The contactor's coil circuit runs through a contact that must stay shut until an overload relay trips. This is its moving, sprung side.

Datum: left face of the terminal's leg, 2 mm above the leg's lower end, at its front edge; x right, y back, z up (mm).

- Fixing face: the 2 mm below the datum, 3.2 wide. The leg's face goes on up to about z 5; clear it when open.
- It carries a contact 0.7 high. The fixed contact's crown is at x -2.9, z 11.6, facing right and 10° upwards.
- Closing force: at least 0.15 N.
- A slider's nose, radius 0.6, rests at x -3.3, z 14.4, y -0.2 to 2.8, and strikes 2.6 to the right. The contact must then open by at least 1.5, with at most 0.45 N at the nose.
- Ceiling: z 15.6.
- 100,000 a year.

Two forces pull against each other here: enough to hold the contact shut, yet little enough for the slider to open it. A phosphor bronze strip, 0.15 × 3.2 mm, meets both.

At the contact, 11.9 mm up the leaf, its stiffness is 0.176 N/mm. It is bent 5° further than it sits, which is 1.04 mm there, so it closes with 0.18 N. Pushed 2.6 mm near its tip, it needs about 0.37 N and opens the contact by about 1.8 mm. The stress at the root is then about 450 MPa, which calls for spring-hard strip.

The leaf is straight above its single bend and sits leaning 10° to the left, square to the fixed contact. The lean also keeps it off the terminal's leg when open. It is 15.1 mm long, so it overlaps the nose and stays under the ceiling.

CAD program (OpenSCAD, mm):

```openscad
// NC leaf, drawn as it sits, leaning 10°; before fitting it is bent to 15°, which gives the closing force.
//
// The axes run as in the brief, whose datum lies here at x 13.3, y 32.2, z 70.3.

$fn = 96;

AUX_T = 1;
LEAF_T = 0.15;
LEAF_Z = [68.3, 70.3];
LEAF_R = 0.6;
NC_Y = [32.2, 35.4];
NC_LEG_X = 13.8;
NC_LEAN = 10;
NC_L = 15.1;

leg_x = NC_LEG_X - (AUX_T + LEAF_T) / 2;
half = LEAF_T / 2;

// Gives [x, z] of a point, across and up, of a strip that leans to the left from its root.
function leaning(root, lean, across, up) =
    root + [across * cos(lean) - up * sin(lean), across * sin(lean) + up * cos(lean)];

function on_nc_leaf(across, up) = leaning([leg_x, LEAF_Z[1]], NC_LEAN, across, up);

// arcs of the bend, on its inside (left) and outside (right)
bend = [leg_x - half - LEAF_R, LEAF_Z[1] - (LEAF_R + half) * tan(NC_LEAN / 2)];
steps = ceil($fn * NC_LEAN / 360);

function on_bend(r, a) = bend + r * [cos(a), sin(a)];

inside = [for (i = [steps:-1:0]) on_bend(LEAF_R, NC_LEAN * i / steps)];
outside = [for (i = [0:steps]) on_bend(LEAF_R + LEAF_T, NC_LEAN * i / steps)];

module nc_leaf() {
    translate([0, NC_Y[1], 0])
        rotate([90, 0, 0])
            linear_extrude(height = NC_Y[1] - NC_Y[0])
                polygon(concat(
                    [
                        [leg_x - half, LEAF_Z[0]],
                        [leg_x + half, LEAF_Z[0]]
                    ],
                    outside,
                    [
                        on_nc_leaf(half, NC_L),
                        on_nc_leaf(-half, NC_L)
                    ],
                    inside
                ));
}

nc_leaf();
```
